Inside a carton table, a cross member has to hold up the sheet deck near its far end and tie it to the table's two side beams.

Widths are from the table's centre line, heights from the floor. The deck is 3 mm stainless steel 304, left bare. Its underside is at 847 mm; its side flanges hang to 814 mm, with inner faces at ±514 mm. Mounting feet, which bolt to the beams, offer faces at ±582 mm, from 484 to 650 mm high. Between deck and feet runs a pusher. Its chains lie at ±500 mm, 20 mm wide, from 579 to 681 mm high, and their moving end blocks reach in to ±492 mm, up to about 691 mm. Nothing may touch them. A bundle of cables crosses the member at +380 mm, 530 mm high, through a 150 x 50 mm grommet.

At worst a full layer of 150 kg rests on this member alone. One per table, 30 tables a year.

The chains decide the outline. The plate is full width, 1,164 mm, only up to 568 mm, 11 mm under the chains, where it meets the feet. Above that it narrows to 964 mm, which leaves 8 mm to the chains and 10 mm to their moving end blocks. Well above the chains it widens again to 1,018 mm and fits between the deck's flanges with 5 mm on each side.

I cut it from 6 mm S235. A window of 400 x 180 mm opens the middle. The strip that remains above it is 107 mm deep. If that strip alone carried the 150 kg, the moment would be 1,470 x 1.164 / 8 = 214 Nm and the stress 19 MPa.

A 150 x 50 mm slot takes the cables' grommet. The piece is flat, so laser cutting finishes it; it is welded to the feet and, with 309L filler since the deck is stainless, to the deck. Then it is painted, with the deck masked.

The model, in CadQuery:

```python
"""Deck bulkhead. The table's centre line lies at y = 1020, the floor at z = 0."""

import cadquery as cq

REAR = -1
MID = 1020  # y of the line along which the layer travels
LEVEL = 850  # top of belt, row rollers and deck
PORT = (150, 50)
PUSH_ANCHOR = (36, 60, 32, 24)
SIDE_T = 8
TABLE_Y = 425
TABLE_Z = (470, 705)
TABLE_T = 5
DECK_Y = 503
DECK_T = 3
BULKHEAD_T = 6
CABLE_WAY = (1400, 530)
ARM_T = 10
TABLE_CHAIN_Z = 630
LAYER_ARM_Y = 491
LAYER_CHAIN_Y = LAYER_ARM_Y + ARM_T / 2 + PUSH_ANCHOR[3]


def across(side, y):
    """The y of a front part's twin on the given side."""
    return MID - side * (MID - y)


TABLE_IN = TABLE_Y + TABLE_T

low, top, neck, edge = TABLE_Z[0] + 14, LEVEL - DECK_T, TABLE_CHAIN_Z - 62, TABLE_IN + SIDE_T
half = [(edge, low), (edge, neck), (LAYER_CHAIN_Y + 18, neck), (LAYER_CHAIN_Y + 18, 790), (DECK_Y + 8, 806), (DECK_Y + 8, top)]
plate = (
    cq.Workplane("YZ")
    .polyline(half + [(across(REAR, y), z) for y, z in half[::-1]])
    .close()
    .pushPoints([CABLE_WAY])
    .slot2D(*PORT)
    .extrude(BULKHEAD_T / 2, both=True)
)
window = (
    cq.Workplane("YZ")
    .center(MID, (560 + 740) / 2)
    .rect(400, 740 - 560)
    .extrude(BULKHEAD_T / 2, both=True)
    .edges("|X")
    .fillet(30)
)

result = plate.cut(window)
```
